Four 0.5 mm cords run over the outside of a glove's palm on their way to the wrist, and they need covering so that a held object doesn't rub on them. Take the wrist axis as datum, with x negative toward the fingers and y positive toward the thumb. The cords pass through webbing arches about 1.2 mm high, from x −33 to −25.5, at y −4, −10.5, −17 and −23.5. Ahead of the arches they fan out and swing sideways as the fingers close. The little finger's cord, the one at y −23.5, heads for (−81, −56) with the hand open and for (−60, −56) in a fist. A 1 mm leather patch lies under the thumb end. A grip pad, 29 × 60 mm with 10 mm corners, turned 2° and centred at (−42, −12.5), is bonded on top. 200 a year.

The cover has to bridge the cords without pinning them, and give the grip pad a smooth bed. Synthetic suede 0.5 mm thick can do both. It is shaped and trimmed on a last of the palm, so the raised way for the cords is set into it before it is sewn.

Its underside follows the palm at 1 mm over the leather patch, rises to 1.2 mm over the arches, and behind x −39 comes down to the glove at the little-finger end. From there it climbs, and ahead of x −45 it is 1.2 mm up right out to that end. In outline it stands 0.5 mm out from the pad all round, but 3 mm toward the wrist. The arches end about 2 mm behind the pad, which is turned, so this covers them with 0.7 to 1.4 mm to spare.

It is top-stitched at both ends and between the arches, and needs no seam allowance. The front edge stays loose, because a seam there would stop the cords from swinging.

The raised way widens toward the front for the little finger's 0.5 mm cord. That leaves under the front corner at about y −38 with the hand open and at about −43 in a fist. If the whole end came down to the glove, from y −33 to −42, the underside would be only 0.4 mm up at the first place and would lie on the glove at the second, so it would bear on the cord. That end's stitches stay behind x −39, where some 8 mm of the edge lies on the glove; further forward they would pull the raised way down.

The part in FreeCAD (millimetres):

```python
"""Cord cover. Suede over the cords, which run on the outside of the palm. It is sewn on with the webbing arches and at both ends;
its front lies loose, so that the cords can swing after the closing fingers."""

import FreeCAD as App
import Part
from FreeCAD import Vector

CLOTH = 1.0  # thickness of the leather patch under the thumb end
TAPE = 0.5  # thickness of the suede
HAND_ROWS = [
    (-12, -43, 44, -21, 20, 2.6),
    (-24, -47, 45, -19, 19.5, 3.0),
    (-36, -50, 46, -17, 18.5, 3.4),
    (-48, -52.5, 42, -16, 17, 3.8),
    (-60, -57, 37, -15, 15, 4.0),
    (-72, -63, 34, -13.5, 13, 4.2),
    (-84, -63, 34, -12, 12, 4.4),
    (-96, -63, 33.5, -10.5, 11, 4.6),
    (-108, -63, 30, -10, 10, 4.8),
    (-114, -63, 29, -10, 10, 4.8),
]
PAD_SIZE, PAD_RADIUS, PAD_CENTRE, PAD_TURN = (29, 60), 10, (-42, -12.5), 2
COVER_MARGIN, COVER_REAR = 0.5, 3  # how far the cord cover stands out under the palm pad: all round, and toward the wrist
COVER_LIFT = [(24, CLOTH), (14, CLOTH), (6, 1.2), (-33, 1.2)]  # y, and its height over the palm
COVER_END = [(-21, 0), (-39, 0), (-45, 1.2), (-60, 1.2)]  # x, and that height at the little-finger end, whose front lets the little finger's cord swing


def between(rows, x):
    """The row at x, on smooth curves that pass through the given rows and never overshoot them."""
    rates = [[(q - p) / (b[0] - a[0]) for p, q in zip(a, b)] for a, b in zip(rows, rows[1:])]
    slopes = [rates[0], *([2 * p * q / (p + q) if p * q > 0 else 0 for p, q in zip(a, b)] for a, b in zip(rates, rates[1:])), rates[-1]]
    k = next(k for k in range(len(rates)) if x >= rows[k + 1][0])
    h = rows[k + 1][0] - rows[k][0]
    t = (x - rows[k][0]) / h
    return [(1 + 2 * t) * (1 - t) ** 2 * a + t * t * (3 - 2 * t) * b + h * t * (1 - t) * ((1 - t) * p - t * q)
            for a, b, p, q in zip(rows[k], rows[k + 1], slopes[k], slopes[k + 1])]


def on_palm(x, y, depth=0.0):
    _, y0, y1, _, z1, n = between(HAND_ROWS, x)
    across = abs(y - (y0 + y1) / 2) / ((y1 - y0) / 2 - depth)
    return Vector(x, y, (z1 - depth) * (1 - across ** n) ** (1 / n))


def cover_form(height):
    """The solid under a surface that lies so far above the cord cover's underside."""
    def section(x):
        end = between(COVER_END, x)[1]
        lift = [*COVER_LIFT, (-42, end), (-45, end)]
        ys = range(lift[0][0], lift[-1][0] - 1, -3)
        points = [on_palm(x, y, -between(lift, y)[1] - height) for y in ys]
        top = Part.BSplineCurve()
        top.interpolate(Points=points, Parameters=[float(i) for i in range(len(points))])
        sides = Part.makePolygon([points[-1], Vector(x, ys[-1], 0), Vector(x, ys[0], 0), points[0]])
        return Part.Wire([top.toShape(), *sides.Edges])
    return Part.makeLoft([section(x) for x in range(-21, -61, -3)], True, False, False, 8)


height = 0
thick = TAPE
margin = COVER_MARGIN
rear = COVER_REAR

outline = Part.makeBox(PAD_SIZE[0] + margin + rear, PAD_SIZE[1] + 2 * margin, 40,
                       Vector(-PAD_SIZE[0] / 2 - margin, -PAD_SIZE[1] / 2 - margin, 0))
outline = outline.makeFillet(PAD_RADIUS + margin, [e for e in outline.Edges if e.BoundBox.ZLength > 1])
outline.Placement = App.Placement(Vector(*PAD_CENTRE, 0), App.Rotation(Vector(0, 0, 1), PAD_TURN))

part = cover_form(height + thick).common(outline)
part = part.cut(cover_form(height))

result = part.removeSplitter()
Part.show(result)
```
